The upper arm of a small robot needs a light link between its shoulder fork and its elbow bracket.

- At each end the link enters a flange with a 12.1 mm bore, 9 mm deep. The flanges' outer faces are 53 mm apart, and the link may not stand beyond them.
- A 2 mm pin crosses each flange 6.2 mm from its outer face. Both pins lie parallel to the arm's joints.
- The joints can bend the link with 6.8 N m, in the plane square to the pins. The base can twist it with 3.4 N m.
- Every gram here loads the shoulder.
- It works outdoors. Yearly need: 50.

Bending and twist with little weight call for a tube. Stock 6061-T6 tube of 12 mm fits the flanges, so it only needs sawing to 53 mm, cross-reaming and anodising.

With a 1.5 mm wall the section modulus is π × (12⁴ − 9⁴) / (32 × 12) = 116 mm³. At 6.8 N m that gives 59 MPa, against a yield of about 275. The pin holes lie on the neutral axis of this bending, so they cost little strength.

Twist loads the wall hardest. If a single pin carries 3.4 N m, each side of the tube takes 3,400 / 10.5 = 324 N on 2 × 1.5 mm, or 108 MPa.

The 2 mm holes are reamed 6.2 mm from each end. They run through both walls and parallel to each other, so the two flanges line up.

The model, in CadQuery:

```python
"""Upper tube."""

import cadquery as cq

THIN = 2
UPPER_ARM = 143
FORK_WEB = 30
ELBOW_WEB = 56
TUBE_D, TUBE_WALL = 12, 1.5
FLANGE_PIN = 6.2
TUBE_START = FORK_WEB + THIN
UPPER_TUBE = UPPER_ARM - ELBOW_WEB - THIN - TUBE_START


def arm_tube(length):
    tube = (
        cq.Workplane("XY")
        .circle(TUBE_D / 2)
        .circle(TUBE_D / 2 - TUBE_WALL)
        .extrude(length)
    )
    pins = (
        cq.Workplane("YZ")
        .pushPoints([(0, FLANGE_PIN), (0, length - FLANGE_PIN)])
        .circle(1)
        .extrude(TUBE_D, both=True)
    )
    return tube.cut(pins)


result = arm_tube(UPPER_TUBE)
```
